Design the member that carries the equipment carrier, float and tail cone in the flooded tail of an underwater glider.

- Datum: aft face of the pressure hull, z aft along the hull axis.
- Bracket, z = 0 to 30: bore 25.1 mm, M5 cross bolt at z = 15.
- Equipment carrier, z = 67 to 217: bore 25.3 mm, M4 screws from starboard at z = 82 and 154.
- Float, z = 245 to 315: bore 25.4 mm, loose.
- Tail cone, z = 315 to 358: bore 25.3 mm, one M4 screw from below at z = 343.
- Load: 50 N sideways on a tail blade, acting about 420 mm behind the datum.
- Sea water to 100 m. It may not hold trapped air, which would change the glider's buoyancy with depth.
- Two a year.

Every neighbour has a round bore of about 25 mm, so a 25 mm tube, 357 mm long, passes through all of them and needs only sawing, then drilling and tapping in a jig.

The wall is 5 mm. Bending is mild: 50 N × 390 mm from the bracket's aft face, over 1,335 mm³, is 15 MPa. The wall is there for the threads: the three M4 screws go straight into it with seven pitches of engagement, so no nuts are needed inside. The bracket bolt passes through a 5.5 mm cross hole.

Closed, the bore would hold 63 cm³ of air, which 100 m of water squeezes to about 6. Two 4 mm vents at z = 47 and 241 go through both walls, in the gaps between the fitted parts, so the tube fills and drains. 6061 is hard anodised because it stays wet.

CAD program (CadQuery, mm):

```python
"""Spine."""

import cadquery as cq

NOSE_L = 500
TUBE_L, RING_FLANGE = 1000, 10
TAIL_AT = NOSE_L + TUBE_L + 2 * RING_FLANGE
SPIGOT_L = 25
CAP_FLANGE = 8
AFT_CAP_AT = TAIL_AT + SPIGOT_L + CAP_FLANGE
BRACKET_T = 30
SPINE_D = 25
SPINE_WALL = 5
SPINE_END = 1910
CONE_SCREW_AT = 1896
VENT_BORE = 4
SPINE_VENTS = (1600, 1794)
CARRIER_AT = 1620
CARRIER_SCREWS = (15, 87)
CLEAR = {3: 3.4, 4: 4.5, 5: 5.5, 6: 6.6}

SPINE_L = SPINE_END - AFT_CAP_AT

vents = (
    cq.Workplane("XZ")
    .pushPoints([(0, station - AFT_CAP_AT) for station in SPINE_VENTS])
    .circle(VENT_BORE / 2)
    .extrude(SPINE_D, both=True)
)
bracket_hole = (
    cq.Workplane("YZ")
    .center(0, BRACKET_T / 2)
    .circle(CLEAR[5] / 2)
    .extrude(SPINE_D, both=True)
)
carrier_holes = (
    cq.Workplane("YZ", origin=(SPINE_D / 2, 0, 0))
    .pushPoints([(0, CARRIER_AT + z - AFT_CAP_AT) for z in CARRIER_SCREWS])
    .circle(4 / 2)
    .extrude(-(SPINE_WALL + 1))
)
cone_hole = (
    cq.Workplane("XZ", origin=(0, -SPINE_D / 2, 0))
    .center(0, CONE_SCREW_AT - AFT_CAP_AT)
    .circle(4 / 2)
    .extrude(-(SPINE_WALL + 1))
)

result = (
    cq.Workplane("XY")
    .circle(SPINE_D / 2)
    .circle(SPINE_D / 2 - SPINE_WALL)
    .extrude(SPINE_L)
    .cut(vents)
    .cut(bracket_hole)
    .cut(carrier_holes)
    .cut(cone_hole)
)
```
